Please draw the sheet for a small motor's stator: 147,600 a year, for 1,800 stacks 28.7 mm long.

Inside turns a ten-pole rotor of 21.3 mm, with a gap of 0.35 mm. Spigots of 21.99 mm on both end pieces centre in the same bore. Twelve coils, one to a tooth, each have 12 turns of 0.7 mm wire, laid by a flat needle 1.1 mm thick that works through the slot's mouth. A tooth carries about 98 µWb, alternating at 333 Hz.

Outside, the stack lies flush with end pieces 40 mm square, whose corners are cut back to 13.5 mm from the centre lines with a 3.5 mm radius for screw heads. Four M2 tie screws pass at radius 21 mm, at 32.5° and every 90°. A 2 mm dowel at the same radius, at 237.5°, sets the angle but must not disturb the centring.

At 333 Hz thin sheet keeps the iron loss down, so I choose M270-35A, 0.35 mm thick. The number a year pays for a progressive die.

Each tooth is 2.8 mm wide: 98 µWb through 2.8 × 28.7 mm is 1.2 T, short of saturation. The yoke carries half that flux, so 1.4 mm would match the tooth. It keeps 1.9 mm at its thinnest, where a small stacking mark is cut in the left and right sides.

The slot mouths are 2 mm wide, which lets the needle through and still leaves pole shoes to spread the flux. Slot corners are rounded for the punch and for the insulation that lies in them.

The bore is held to 22 +0.06 mm because it centres both end pieces. The dowel gets a radial slot, 2.05 × 2.4 mm: close across, free along the radius. Tie screws pass through 2.2 mm holes.

The part in CadQuery (millimetres):

```python
"""Stator lamination."""

import math
import cadquery as cq

SIDE = 40
HALF = SIDE / 2
NOTCH, NOTCH_R = 13.5, 3.5  # corner notches clear the heads of M3 mounting screws
CORNER_R = 0.5
QUARTERS = (0, 90, 180, 270)
SHEET = 0.35
SLOTS, BORE = 12, 22
SLOT_ANGLE = 360 / SLOTS
TOOTH_W, SHOE_U, YOKE_U = 2.8, 12, 17.3  # u runs outward along a tooth
MOUTH_W, MOUTH_U, SLOT_R, APEX_R = 2, 11.6, 0.3, 1
MARK_W, MARK_R = 0.6, 0.2  # a stacking mark along the left and the right side
DOWEL_D = 2
DOWEL_ANGLE, DOWEL_SLOT = 237.5, (2.4, DOWEL_D + 0.05)  # the slot lies radially and leaves the centring to the spigots
TIE_CIRCLE, TIE_ANGLE, TIE_HOLE = 42, 32.5, 2.2


def turned(point, angle):
    """A point turned about the shaft's axis."""
    c, s = math.cos(math.radians(angle)), math.sin(math.radians(angle))
    return (point[0] * c - point[1] * s, point[0] * s + point[1] * c, *point[2:])


def all_round(corners):
    return [turned(corner, angle) for angle in QUARTERS for corner in corners]


TIE_HOLES = all_round([turned((TIE_CIRCLE / 2, 0), TIE_ANGLE)])
DOWEL_AT = turned((TIE_CIRCLE / 2, 0), DOWEL_ANGLE)


def rounded(corners):
    """A sheet-thick polygon of (x, y) or (x, y, radius) corners."""
    body = cq.Workplane("XY").polyline([corner[:2] for corner in corners]).close().extrude(SHEET)
    for x, y, radius in (corner for corner in corners if len(corner) == 3):
        body = body.edges(cq.selectors.NearestToPointSelector((x, y, SHEET / 2))).fillet(radius)
    return body


def notched_square(inset=0, corner=CORNER_R):
    """The body's section, or a line that follows it further in."""
    half, notch = HALF - inset, NOTCH - inset
    return all_round([(half, notch, corner), (notch, notch, NOTCH_R), (notch, half, corner)])


def slot_corners():
    """One slot about the x axis, open to the bore."""
    side = [(BORE / 2 - 1, MOUTH_W / 2), (MOUTH_U, MOUTH_W / 2, SLOT_R)]
    side += [turned((u, -TOOTH_W / 2, SLOT_R), SLOT_ANGLE / 2) for u in (SHOE_U, YOKE_U)]
    apex = (YOKE_U / math.cos(math.radians(SLOT_ANGLE / 2)), 0, APEX_R)
    return [(x, -y, *r) for x, y, *r in side] + [apex] + side[::-1]


def stator_corners():
    """The body's section, with a vee in the middle of its left and right side."""
    side = [(HALF, -MARK_W / 2), (HALF - MARK_W / 2, 0, MARK_R), (HALF, MARK_W / 2), *notched_square()[:6]]
    return side + [turned(corner, 180) for corner in side]


sheet = rounded(stator_corners()).cut(cq.Workplane("XY").circle(BORE / 2).extrude(SHEET))

slot = rounded(slot_corners())
for i in range(SLOTS):
    sheet = sheet.cut(slot.rotate((0, 0, 0), (0, 0, 1), i * SLOT_ANGLE))

tie_holes = cq.Workplane("XY").pushPoints(TIE_HOLES).circle(TIE_HOLE / 2).extrude(SHEET)
dowel_slot = cq.Workplane("XY").pushPoints([DOWEL_AT]).slot2D(*DOWEL_SLOT, DOWEL_ANGLE).extrude(SHEET)

result = sheet.cut(tie_holes).cut(dowel_slot)
```
